- Contrasting trim round the heel of a toy robot's boot. Datum: middle of the foot, y forward, z above the floor; mm.
- The heel's half width at z 2 is 8 at y −50.3, 17.5 at −48.3, 26.5 at −44.6, 33.5 at −37 and 38 at −22. From there each section rounds inward to its top, at z 17, 25, 34, 38.5 and 40.
- The shin above stands at y −42.5 at z 34, with ridges up to 1.65 proud. Keep clear of them.
- The boot's vertical seam runs down the middle of the heel, and its line should stay visible.
- A boot screw's well opens in the foot's inner side at y −36, z 10.4. It is 5.8 across there.
- Knocks against furniture, and picking fingers.
- One fits either foot; 200,000 a year.

A second colour is cheaper as a thin skin than as a second shot in the boot, so I mould this in ABS and cement it on. It is 1.1 mm thick and its inner face follows the heel, so the whole back of it bonds. On the foot's inner side the mouth of the screw's well reaches up to z 13.3, and the lower edge, at z 13.7 there, passes 0.4 mm above it. An edge 0.8 mm lower would lap 0.4 mm over the mouth, and a fingernail could get under it.

The piece is symmetrical, so one tool serves both feet. It ends at y −27, where the foot is still widening forward. The skin therefore opens toward the front all the way and draws off a plain core without undercuts.

From behind, it is tall in the middle and narrows to a band on each side with its lower edge near z 13.5. Where the shin comes down, the skin is cut back to 1.8 mm from the shin's surface, which just clears the ridges.

A groove 0.9 mm wide and 0.4 mm deep carries the boot's seam line over the trim.

CAD program (CadQuery, mm):

```python
"""Heel trim."""

import math
import cadquery as cq

X, Y, Z = cq.Vector(1, 0, 0), cq.Vector(0, 1, 0), cq.Vector(0, 0, 1)
OUTER = (Y, Z, X)
DRAFT = 1.2
LINE_W, LINE_DEEP = 0.9, 0.4  # a panel line
SHIN_TOP = 106
SHIN_ROWS = [(19, -40, 24, 28, 28, 2.6, 0), (34, -42.5, 29, 31, 30, 2.6, 0), (48, -41, 33, 33.2, 30.8, 2.6, 0), (58, -38.5, 33.5, 33.5, 31.3, 2.7, 0),
             (65, -35.5, 32.5, 31.7, 30.8, 2.8, 0), (80, -28.5, 27.5, 22, 29.4, 3, -5), (88, -26.3, 26, 19.6, 29, 3.2, -5), (SHIN_TOP, -26, 25.5, 19.3, 29, 3.2, -5)]
FOOT_ROWS = [(-50.3, -17, 17, 8, 2.3), (-48.3, -23, 25, 17.5, 2.3), (-44.6, -30, 34, 26.5, 2.3), (-37, -34, 38.5, 33.5, 2.3), (-22, -35, 40, 38, 2.3), (2, -32, 46, 38.3, 2.3),
             (30, -24, 52.5, 39, 2.3), (43, -21, 44, 38, 2.3), (54, -18, 35, 33.5, 2.3), (62.5, -14, 26, 24.5, 2.3), (66.7, -11, 19, 15, 2.3), (68, -9, 15, 7, 2.3)]
HEEL_TRIM = [(13, 18.6, 20), (21, 14.4, 8), (41, 13.2), (41, 24), (31, 20.5, 6), (24.5, 22.5, 8), (14, 35.5, 16)]  # its lower edge clears the screw's well
TRIM_T = 1.1


def tan(degrees):
    return math.tan(math.radians(degrees))


def spot(view, u, v, h=0):
    return view[0] * u + view[1] * v + view[2] * h


def section(view, a, b, base, high, n, lean):
    """Half a section from rim point a over its crown to rim point b. n: 2 an ellipse, 3 full, 6 nearly square."""
    start, end = spot(view, *a, base), spot(view, *b, base)
    middle, half, across = (start + end) / 2, (end - start).Length / 2, (end - start).normalized()
    rise = (view[2] + lean) * (high - base)
    slant = min(tan(DRAFT) * (high - base), 0.5 * half)
    full = (2 ** (-1 / n) - 0.5) / 0.375
    poles = [(-1, 0), (-1, full), (-full, 1), (full, 1), (1, full), (1, 0)]
    p = [middle + across * (u * (half - slant * h)) + rise * h for u, h in poles]
    curve = cq.Edge.makeSpline(
        [p[0], (p[2] + p[3]) / 2, p[5]],
        tangents=[(p[1] - p[0]) * 6, (p[3] - p[2]) * 3, (p[5] - p[4]) * 6],
        parameters=[0, 0.5, 1],
        scale=False,
    )
    return cq.Wire.assembleEdges([curve, cq.Edge.makeLine(end, start)])


def spaced(rows, count):
    """Rows at even steps, on curves that pass through the given ones without overshoot."""
    steps = [math.hypot(b[0] - a[0], max(abs(q - p) for p, q in zip(a[1:4], b[1:4]))) for a, b in zip(rows, rows[1:])]
    rates = [[(q - p) / h for p, q in zip(a, b)] for a, b, h in zip(rows, rows[1:], steps)]
    slopes = [rates[0], *([2 * p * q / (p + q) if p * q > 0 else 0 for p, q in zip(a, b)] for a, b in zip(rates, rates[1:])), rates[-1]]
    starts, out = [0], []
    for step in steps:
        starts.append(starts[-1] + step)
    for i in range(count):
        s = i * starts[-1] / (count - 1)
        k = min(sum(start <= s for start in starts) - 1, len(steps) - 1)
        t, h = (s - starts[k]) / steps[k], steps[k]
        out.append([(1 + 2 * t) * (1 - t) ** 2 * a + t * (1 - t) ** 2 * h * p + t * t * (3 - 2 * t) * b + t * t * (t - 1) * h * q
                    for a, b, p, q in zip(rows[k], rows[k + 1], slopes[k], slopes[k + 1])])
    return out


def hull(view, rows, wall=0, closed=(False, False), count=16):
    """A smooth half body lofted along v through rows (v, u0, u1, crown, n, parting), less a wall (plus, if negative).
    It reaches a little past its parting. A wall takes it past each open end by half its thickness; a negative one leaves it short by as much."""
    fine = spaced(rows, 240)
    if wall:
        sign, reach = math.copysign(1, wall), abs(wall)
        v0 = rows[0][0] + (wall if closed[0] else -wall / 2)
        v1 = rows[-1][0] - (wall if closed[1] else -wall / 2)
        moved = []
        for k in range(40):
            v = v0 + (v1 - v0) * (1 - math.cos(k * math.pi / 39)) / 2
            near = [(r, math.sqrt(max(reach**2 - (r[0] - v) ** 2, 0))) for r in fine if abs(r[0] - v) <= reach + 1e-6] or [(min(fine, key=lambda r: abs(r[0] - v)), reach)]
            sizes = [way * sign * min(way * sign * r[i] - gap for r, gap in near) for i, way in ((1, -1), (2, 1), (3, 1))]
            moved.append([v, *sizes, *min(fine, key=lambda r: abs(r[0] - v))[4:]])
        fine = moved
    rows, past = spaced(fine, count), 0.8 + 0.2 * wall
    return cq.Solid.makeLoft([section(view, (u0, v), (u1, v), base - past, crown, n, view[1] * (tan(DRAFT) * (1 - 2 * k / (count - 1))))
                              for k, (v, u0, u1, crown, n, base) in enumerate(rows)])


def shin_hull(wall=0):
    """The outer side of the shin."""
    return hull(OUTER, [(z, y0, y1, outer, n, seam) for z, y0, y1, outer, _, n, seam in SHIN_ROWS], wall)


def foot_hull(wall=0):
    """The inner side of the foot."""
    return hull((Z, Y, -X), [(*row, -0.4) for row in FOOT_ROWS], wall, (True, True), 26)


def foot_trim(region):
    """One side of a skin on the foot, within a region. The boot's seam runs on over it."""
    seam = (
        cq.Workplane("XY")
        .box(1 + LINE_W / 2, 150, 70, centered=False)
        .translate((-LINE_W / 2, -70, 0))
        .cut(cq.Workplane(obj=foot_hull(LINE_DEEP - TRIM_T)))
    )
    return region.intersect(cq.Workplane(obj=foot_hull(-TRIM_T))).cut(cq.Workplane(obj=foot_hull())).cut(seam)


# half of the trim's outline, seen from the rear
region = (
    cq.Workplane("XZ", origin=(0, -27, 0))
    .polyline([(0, HEEL_TRIM[0][1]), *[(-c[0], c[1]) for c in HEEL_TRIM], (0, HEEL_TRIM[-1][1])])
    .close()
    .extrude(28)
)
for x, z, *radius in HEEL_TRIM:
    if radius:
        region = region.edges(cq.selectors.NearestToPointSelector((-x, -41, z))).fillet(radius[0])

trim = foot_trim(region).cut(cq.Workplane(obj=shin_hull(-1.8).mirror("YZ")))
result = trim.mirror("YZ", union=True)
```
